With the cabinet door open, nobody should touch the fuses and contactors on a tray from the front. Design the cover that prevents it; the electrician should still see the parts and be able to take it off.

Datum: the tray's middle and its top face. The cover mounts on two steel lips, 24 wide, that end at x ±334.5, with holes for 4.8 tapping screws at x ±325, z 45 and 150. The tray's own front rim reaches up to z 23; the next tray starts at z 248, and its capacitors' studs hang down to z 234. The top one of the four trays has open space above it. The doorway is 710 wide.

The nearest moving part is 10 mm behind the lips' face, the nearest live one 24. About 55 m³/h of cooling air must pass through. Air up to 50 °C; the material must not feed a fire. 2,400 a year.

The cover has to be clear, tough and insulating, so it is polycarbonate sheet of V0 grade, 3 mm thick. It is a flat piece with holes, cut from sheet on a router without a mould; only the top tray's is also bent, for a lid.

At 696 x 215 it overlaps both lips and leaves 7 mm to each side of the doorway. A width of 672 would cover the lips too, but leave 19 mm, and a 12.5 mm finger fits in there. It starts at z 25, just above the tray's rim, and ends at 240, 8 mm under the next tray. A top edge at z 225 would pass under that tray's studs, but leave a 23 mm strip, 10.5 mm wider than the finger. At 240 the cover stands 6 mm in the way of the studs, so it has to come off before the next tray is drawn out.

Over a flat cover on the top tray a whole hand would get in. That tray's cover therefore has a lid with 8 mm slots, 696 wide and 220 deep, from its top edge back over the fuses and contactors. Nothing else at that height can carry it, so cover and lid are cut as one piece and bent over a hot wire.

The contactors end 152 behind the lips' face and reach up to z 169. A lid 155 deep would cover them, but a finger hooked round its back edge would have only 68 mm to go. At 220 it is 96 mm, more than the 80 of a test finger. Under the lid's own 0.5 kg the back edge may sag by some 12 mm; that still leaves 88, and the leads lie about 20 below the lid.

Sixteen slots, 120 x 8, pass the air. Eight millimetres keeps out a 12.5 mm finger. Together they open about 15,000 mm², so 55 m³/h goes through at 1 m/s. The lid has sixteen more, through which warm air rises. Their corners are rounded at 3.5, which suits a small cutter and leaves no sharp notch to start a crack.

Four 6.5 holes give the 4.8 screws play, since polycarbonate grows more than steel when warm. From 20 to 50 °C the 650 mm between the screws grow 1.0 mm more than the steel. A pair of 5.5 holes would take up only 0.7, and the sheet could bow; a pair of 6.5 takes up 1.7, and the screws' 9.1 heads still cover them.

The model below is the top tray's cover. With `TOP_TRAY = False` it becomes the flat one for the three trays below.

The part in CadQuery (millimetres):

```python
"""Tray guard. The origin is the tray's middle and top face, on the lips' face; y is the brief's height z, and z points out to the front."""

import cadquery as cq

TOP_TRAY = True  # with the lid; False builds the flat guard of the three trays below
GUARD_HOLE = 6.5  # lets the sheet grow 1.0 more than the steel between its 4.8 screws
LIP_SCREW_X = 325
GUARD_T, GUARD_X, GUARD_Z, GUARD_SCREW_Z = 3, 348, (25, 240), (45, 150)
LID_DEEP = 220  # from the lips' face; keeps a finger round its back edge off the contactors

guard = (
    cq.Workplane("XY")
    .moveTo(0, sum(GUARD_Z) / 2)
    .rect(2 * GUARD_X, GUARD_Z[1] - GUARD_Z[0])
    .extrude(GUARD_T)
    .edges("|Z and <Y" if TOP_TRAY else "|Z")  # the lid goes on from square upper corners
    .fillet(5)
    .pushPoints([(s * LIP_SCREW_X, z) for s in (-1, 1) for z in GUARD_SCREW_Z])
    .circle(GUARD_HOLE / 2)
    .cutBlind(GUARD_T)
)

air = (
    cq.Workplane("XY")
    .pushPoints([(150 * i - 225, 60 + 25 * k) for i in range(4) for k in range(4)])
    .rect(120, 8)
    .extrude(GUARD_T)
    .edges("|Z")
    .fillet(3.5)
)

if TOP_TRAY:
    lid = (
        cq.Workplane("XZ", origin=(0, GUARD_Z[1], 0))
        .moveTo(0, (GUARD_T - LID_DEEP) / 2)
        .rect(2 * GUARD_X, GUARD_T + LID_DEEP)
        .extrude(GUARD_T)
        .edges("|Y and <Z")
        .fillet(5)
    )
    guard = (
        guard.union(lid)
        .edges(cq.NearestToPointSelector((0, GUARD_Z[1] - GUARD_T, 0)))
        .fillet(GUARD_T)  # inside of the bend
        .edges(">Y and >Z")
        .fillet(2 * GUARD_T)  # outside of the bend
        .cut(air.rotate((0, 0, 0), (1, 0, 0), -90).translate((0, GUARD_Z[1] - GUARD_T, 0)))  # the same slots in the lid
    )

result = guard.cut(air)
```
